- Purpose: closes the front of a drone's camera pod below and beside the lens, and braces its two side walls.
- Datum: the camera's cross axis, on the pod's centre line.
- Walls: 2 mm thick, 30 mm apart inside. Each has a slot with 14 mm flats, 1.98 mm wide, centred 10.6 mm forward of the axis and 7.1 mm above it, running down and forward at 45 degrees. Walls and plate are cut from one sheet, and the slots are finished 0.02 mm narrower than its measured thickness.
- Camera: tilts from 25 to 64 degrees upward. Its lens barrel is 12 mm across, widening to 14 mm at 19 mm from the axis, with a 14.8 mm lock ring 13 to 14.5 mm from the axis. It is fitted after this plate, from above.
- A 5 mm round spacer crosses 14.5 mm forward of the axis and 4 mm below it.
- The roof's underside is 15 mm above the axis. Beside the lens the roof reaches 6 mm forward of the axis.
- Crash: 50 N, horizontal and rearward, at the lower edge.
- 300 a year, by a shop without extraction for glass or conductive dust.

Because the camera goes in from above and swings upward, the plate is a fork, open at the top. It is milled from 2 mm phenolic laminate in one outline.

- The gap is 17.5 mm wide, 1.35 mm more than the lock ring on each side. At 25 degrees the lens barrel passes the lower bar by about 0.2 mm.
- The bar is 5 mm deep. The plate leans 45 degrees, so 50 N puts 35 N across it: 35 x 30 / 4 / (5 x 2² / 6) = 79 MPa over the full width between the walls. The 35 N along the plate adds 35 x 30 / 4 / (2 x 5² / 6) = 31 MPa. That makes 110 MPa against about 120 MPa for the laminate, a thin margin that needs a test. The spacer lies 1.6 mm behind the plate.
- The gap's lower corners have 5 mm radii, which strengthen the bar's ends.
- A 14 mm tab on each side presses into its wall, so the plate stands by itself while the camera is fitted. Reliefs at the tabs' roots let the shoulders seat.

The model, in FreeCAD:

```python
"""Front plate. A fork round the camera's nose; x runs up its slope.
The origin is on the front face, at the foot of the perpendicular from the camera's cross axis, 13.5 mm away; z points back toward that axis."""

import math

import FreeCAD as App
import Part
from FreeCAD import Vector

LEAD_IN = 0.3
BAY = 30  # between the walls
POD_T = 2
EDGE_R = 0.5
CORNER_R = 1.5
RELIEF_R = 1  # beside each tab, so that the shoulder seats
FRONT_BOTTOM, FRONT_TOP = -16.5, 7.5
FORK_BOTTOM, FORK_W, FORK_R = -11.5, 17.5, 5
FRONT_TAB_AT, FRONT_TAB = -2.5, 14


def outline(corners):
    """A face through square corners (x, y, radius), anticlockwise."""
    points = [Vector(x, y, 0) for x, y, radius in corners]
    arcs = []
    for i, (x, y, radius) in enumerate(corners):
        corner = points[i]
        back = (points[i - 1] - corner).normalize() * radius
        ahead = (points[(i + 1) % len(points)] - corner).normalize() * radius
        middle = corner + (back + ahead) * (1 - math.sqrt(0.5))
        arcs.append((corner + back, middle, corner + ahead))
    edges = []
    for i, (start, middle, end) in enumerate(arcs):
        edges.append(Part.Arc(start, middle, end).toShape())
        edges.append(Part.LineSegment(end, arcs[(i + 1) % len(arcs)][0]).toShape())
    return Part.Face(Part.Wire(edges))


def side_tabs(middle, length):
    """The two tabs of a plate that spans the bay along y, with chamfered tips."""
    x0, x1 = middle - length / 2, middle + length / 2
    tip = BAY / 2 + POD_T
    points = [
        (x0 + LEAD_IN, -tip), (x1 - LEAD_IN, -tip), (x1, -tip + LEAD_IN), (x1, tip - LEAD_IN),
        (x1 - LEAD_IN, tip), (x0 + LEAD_IN, tip), (x0, tip - LEAD_IN), (x0, -tip + LEAD_IN)]
    wire = Part.makePolygon([Vector(x, y, 0) for x, y in points + points[:1]])
    span = Part.Face(wire).extrude(Vector(0, 0, POD_T))
    return span.cut(Part.makeBox(length, BAY, POD_T, Vector(x0, -BAY / 2, 0)))


def reliefs(middle, length):
    """The half-round cuts in the shoulders on both sides of both tabs."""
    offset = length / 2 + RELIEF_R
    return [Part.makeCylinder(RELIEF_R, POD_T, Vector(x, y, 0))
            for x in (middle - offset, middle + offset) for y in (-BAY / 2, BAY / 2)]


side, fork = BAY / 2, FORK_W / 2
profile = outline([
    (FRONT_BOTTOM, -side, EDGE_R), (FRONT_TOP, -side, EDGE_R), (FRONT_TOP, -fork, CORNER_R), (FORK_BOTTOM, -fork, FORK_R),
    (FORK_BOTTOM, fork, FORK_R), (FRONT_TOP, fork, CORNER_R), (FRONT_TOP, side, EDGE_R), (FRONT_BOTTOM, side, EDGE_R)])
tabs, root_cuts = side_tabs(FRONT_TAB_AT, FRONT_TAB), reliefs(FRONT_TAB_AT, FRONT_TAB)
plate = profile.extrude(Vector(0, 0, POD_T))
plate = plate.cut(root_cuts).fuse(tabs.Solids).removeSplitter()

result = plate
Part.show(result)
```
